We need a guide and clamp seat for the joint of a steel core that is pulled apart and closed by hand.

Datum: middle of the joint, on the core's centre line; x points away from the window, y along the rear tongue, z up. The stack of leaves is 8.86 mm thick in x, may come out 0.3 mm over, and is 17 mm high, but only 15 mm in the quarter of its thickness next to the window and in the outermost quarter. The rear tongue comes from +y and its steps end between y = 12 and y = -3. The front tongue enters from below and must stop with the holes in line at y = 3.9, z = 0.

A clinch nut M4 for 1 mm sheet, with a 5.4 mm shank, goes on the window side. A hand-tightened screw pulls it toward +x with roughly 400 N. Rubber is cast round the part beyond y = 15, and the mould must seal there. The front tongue's own band ends at y = -8.

Alternating flux runs through the stack, so nothing may form a closed turn round it. Quantity: 2,000 a year.

Two jobs meet here: a sealed band for the mould, and an open guide for the moving tongue. One folded piece of 1 mm C260 brass does both. It is non-magnetic, and ductile enough for 0.8 mm inner radii.

From y = 13 to 25 it goes right round the stack, apart from a 2 mm seam underneath that keeps it from being a shorted turn. Resin closes the seam later. The inside is 9.26 mm wide, which gives 0.4 mm for a thick stack.

From y = 13 to -6 only the roof and the window-side cheek remain, so the front tongue can enter from below. The roof stops it with 0.1 mm of play. The cheek's lower edge is flared by 30 degrees over a straight 3 mm, to catch the leaves before the steps meet. A 1.5 mm relief separates this edge from the closed band.

The 5.4 mm hole takes the nut's shank. The screw's pull presses the nut onto the cheek, and the cheek onto the steel.

CAD program (CadQuery, mm):

```python
"""Cap. Its origin lies 0.2 mm further out in x than the core's centre line, so that the cheek bears on the stack and all the play is outside."""

import math

import cadquery as cq

GAP = 30
LEAVES = 24
LEAF_T = 0.35
LEAF_PITCH = 0.37
PACK_W = (15, 17, 17, 15)  # the four packs, from the window outward
STACK = (LEAVES - 1) * LEAF_PITCH + LEAF_T
STEPS, END_PLAY = (-3, 0, 8, 12), 0.2  # y of the packs' rear tips: they lap in steps, which the screw presses together
SCREW_Y = (STEPS[1] + STEPS[2] - END_PLAY) / 2
BRASS_T, BRASS_R, SEAM = 1, 0.8, 2
BRASS_ROOT, SHUT = 25, 13  # from the middle of the gap: cast in as far as the first, closed all round and sealed from the second
CAP_END = -6
BAND_PLAY, ROOF_PLAY = 0.4, 0.1  # the first, all on the outer side, takes strip 0.03 over size; the roof seats the front tongue with its hole in line
BRASS_W, BRASS_H = STACK + BAND_PLAY + 2 * BRASS_T, max(PACK_W) + 2 * (ROOF_PLAY + BRASS_T)
ROOF_X, RELIEF_Z, RELIEF_W = 3.3, -7.5, 1.5  # over the lap the cap is only a roof and an inner cheek
CHEEK_Z, FLARE, FLARE_L = -10, 30, 3  # the flared cheek lines the front tongue up before the steps meet
NUT_SHANK_D = 5.4


def band(y0, y1):
    """Brass folded round the stack from y0 to y1, with its seam underneath."""
    plane = cq.Workplane("XZ", origin=(0, y0, 0))
    outer = plane.rect(BRASS_W, BRASS_H).extrude(y0 - y1).edges("|Y").fillet(BRASS_R + BRASS_T)
    inner = (
        plane.rect(STACK + BAND_PLAY, BRASS_H - 2 * BRASS_T)
        .extrude(y0 - y1)
        .edges("|Y")
        .fillet(BRASS_R)
    )
    seam = plane.moveTo(0, -BRASS_H / 2).rect(SEAM, BRASS_H).extrude(y0 - y1)
    return outer.cut(inner).cut(seam)


lap, cheek = SHUT - RELIEF_W - CAP_END, -BRASS_W / 2


def bend(radius, angle, drop=0):
    """Point (x, z) on the cheek's bend, or straight on from it by drop."""
    a = math.radians(angle)
    return (
        cheek - BRASS_R + radius * math.cos(a) - drop * math.sin(a),
        CHEEK_Z - radius * math.sin(a) - drop * math.cos(a),
    )


# open outside and below, where the front tongue leaves
relief = (
    cq.Workplane("XZ", origin=(0, SHUT, 0))
    .polyline([
        (ROOF_X, BRASS_H / 2),
        (BRASS_W / 2, BRASS_H / 2),
        (BRASS_W / 2, -BRASS_H / 2),
        (-BRASS_W / 2, -BRASS_H / 2),
        (-BRASS_W / 2, RELIEF_Z),
        (ROOF_X, RELIEF_Z),
    ])
    .close()
    .extrude(GAP)
)

r_in, r_out = BRASS_R, BRASS_R + BRASS_T
foot = (
    cq.Workplane("XZ", origin=(0, CAP_END, 0))
    .moveTo(cheek, RELIEF_Z)
    .lineTo(*bend(r_in, 0))
    .threePointArc(bend(r_in, FLARE / 2), bend(r_in, FLARE))
    .lineTo(*bend(r_in, FLARE, FLARE_L))
    .lineTo(*bend(r_out, FLARE, FLARE_L))
    .lineTo(*bend(r_out, FLARE))
    .threePointArc(bend(r_out, FLARE / 2), bend(r_out, 0))
    .lineTo(cheek + BRASS_T, RELIEF_Z)
    .close()
    .extrude(-lap)
)

screw_hole = cq.Workplane("YZ").moveTo(SCREW_Y, 0).circle(NUT_SHANK_D / 2).extrude(-BRASS_W)

result = band(CAP_END, BRASS_ROOT).cut(relief).union(foot).cut(screw_hole)
```
